A hydraulic ram stands on a cross pin between two 12 mm plates under a truck's deck. The plates' outer faces are 80 apart and their holes are reamed to 16. The ram's eye between them is 55 wide with a 16.1 bore.

The ram pushes with 15.5 kN at full load and 22 kN when the relief valve opens. It rocks less than 3° during each lift. The weldment's width over the plates may come out up to 0.8 over size. The pin goes in from one side and has to come out again for service, with the forks propped up and hand tools. We fit one per truck, 300 a year.

Shear is mild: 11,000 N on 200 mm² is 55 MPa. Bending decides. If the eye spreads 22 kN evenly over its 55 mm, the middle of the pin sees 11,000 × (34 - 13.75) = 223 N m, or about 560 MPa. Structural steel would bend. 42CrMo4, which yields near 900 MPa when quenched and tempered, does not.

The pin is 15.96 in diameter, so it slides into the reamed holes by hand. It is ground, with its ends turned. A 1 mm chamfer at each end finds the second plate.

A circlip at each end holds it, so it comes out to either side with pliers. The grooves lie 80.2 apart, and each is 1.3 wide for a 1.0 clip. Together that takes 0.2 + 2 × 0.3 = 0.8 of extra width. Beyond each groove 2.5 of steel remains, so its edge does not break out, and the pin is 87.8 long.

CAD program (CadQuery, mm):

```python
"""Foot pin."""

import cadquery as cq

SIDES = (-1, 1)
PLATE = 12  # the frames' plate
PIN = 16
PIN_NOSE = 1
PLAY = 0.04  # off the pin's diameter, so that it slides into the reamed holes
HANGER_Y = 34
CIRCLIP = {12: (11.5, 1, 1.8, 3.3), 16: (15.2, 1, 2.2, 3.7), 20: (19, 1.2, 2.6, 4)}  # DIN 471: groove, thickness, width, lug
GRIP_PLAY, GROOVE_PLAY, GROOVE_EDGE = 0.2, 0.3, 2.5  # a pin takes a stack that is up to 0.8 over its size
FOOT_GRIP = 2 * HANGER_Y + PLATE + GRIP_PLAY
d = PIN
grip = FOOT_GRIP
length = None
groove = None

floor, width = groove or (CIRCLIP[d][0], CIRCLIP[d][1] + GROOVE_PLAY)
pin = (
    cq.Workplane("XY")
    .cylinder(length or grip + 2 * (width + GROOVE_EDGE), (d - PLAY) / 2)
    .edges("%CIRCLE")
    .chamfer(PIN_NOSE)
)
grooves = (
    cq.Workplane("XZ")
    .pushPoints([((floor + d) / 2, s * (grip + width) / 2) for s in SIDES])
    .rect(d, width)
    .revolve(360, (0, 0, 0), (0, 1, 0))
)

result = pin.cut(grooves)
```
